A removable drone arm is held in its socket by a ring nut that the crew tightens without tools, in all weathers.

Measured from the face where arm and socket meet, outward positive:
- the socket carries an M48 x 1.5 male thread from -13 to 0 mm;
- the arm has a flange 44 mm across from 0 to 4 mm, then a 40 mm sleeve out to 33 mm;
- an O-ring of 1.5 mm cord sits at 6.2 mm in a groove 37.9 mm across, and should keep the nut from shaking loose.

The nut must stay on the arm when the joint is open. The joint sees 45 N m of bending. Its close-fitting spigot should take this, but the nut must hold even if the spigot took none. 1,800 are needed a year.

Without help from the spigot, the nut would pull about 45 N m / 0.043 m = 1.0 kN at one edge of the flange. That is light work for an M48 thread, so 6061-T6 is enough. The part is turned in two settings and anodised.

The thread starts at -11.5 mm and so overlaps nearly the whole length of the socket's. It ends in a relief 48.4 mm across, which gives the tool its run-out and clears the flange.

Beyond the flange an inward lip with a 40.3 mm bore does three jobs. It draws the flange home, it keeps the nut on the arm, and it squeezes the O-ring by about 0.3 mm, which brakes it. A chamfer leads the bore over the ring.

The grip is 55 mm across and 18 mm long, with a 3.5 mm wall over the thread. Beyond the grip the lip runs on as a 45 mm neck.

A smooth cylinder slips in a wet or gloved hand, so the nut couldn't be tightened surely in all weathers. The grip therefore has a coarse straight knurl of 1.6 mm pitch, 0.7 mm deep, which runs out in its end chamfers. It is cut on the lathe, not pressed, to keep the ring round, and its grooves leave 2.8 mm of the wall over the thread.

The part in build123d (millimetres):

```python
"""Collar. Its lip draws the spigot's flange onto the socket. z = 0 is the face where arm and socket meet; z points outward along the arm."""

from build123d import *

LEAD = 0.5  # chamfer on the outer edge of the neck's end
THREAD_D = 48
FLANGE_T = 4
COLLAR_D, COLLAR_L, COLLAR_BACK, COLLAR_NECK, COLLAR_END, COLLAR_LIP, RELIEF = 55, 18, 11.5, 45, 11, 40.3, (48.4, 3.15)
KNURL_COUNT, KNURL_DEPTH = 108, 0.7  # straight V-grooves round the grip, 1.6 apart; cut, not pressed
COLLAR_FACE = COLLAR_L - COLLAR_BACK
COLLAR_OUTSIDE = [(COLLAR_NECK / 2 - LEAD, COLLAR_END), (COLLAR_NECK / 2, COLLAR_END - LEAD), (COLLAR_NECK / 2, COLLAR_FACE), (COLLAR_D / 2 - 0.8, COLLAR_FACE), (COLLAR_D / 2, COLLAR_FACE - 0.8), (COLLAR_D / 2, 0.8 - COLLAR_BACK), (COLLAR_D / 2 - 0.8, -COLLAR_BACK)]
COLLAR_NECK_BORE = [(COLLAR_LIP / 2 + 0.4, FLANGE_T), (COLLAR_LIP / 2, FLANGE_T + 0.8)]  # led in over the O-ring

with BuildPart() as collar:
    with BuildSketch(Plane.XZ):
        relief = [(THREAD_D / 2, FLANGE_T - RELIEF[1]), (RELIEF[0] / 2, FLANGE_T - RELIEF[1]), (RELIEF[0] / 2, FLANGE_T)]
        inside = [(THREAD_D / 2 + 0.3, -COLLAR_BACK), (THREAD_D / 2, 0.3 - COLLAR_BACK), *relief, *COLLAR_NECK_BORE, (COLLAR_LIP / 2, COLLAR_END)]
        Polygon(*COLLAR_OUTSIDE, *inside, align=None)
    revolve(axis=Axis.Z)
    with BuildSketch(Plane.XY.offset(-COLLAR_BACK)):
        with PolarLocations(COLLAR_D / 2, KNURL_COUNT):
            RegularPolygon(KNURL_DEPTH, 4)  # a square on its corner, whose inner half cuts the groove
    extrude(amount=COLLAR_L, mode=Mode.SUBTRACT)

result = collar.part
```
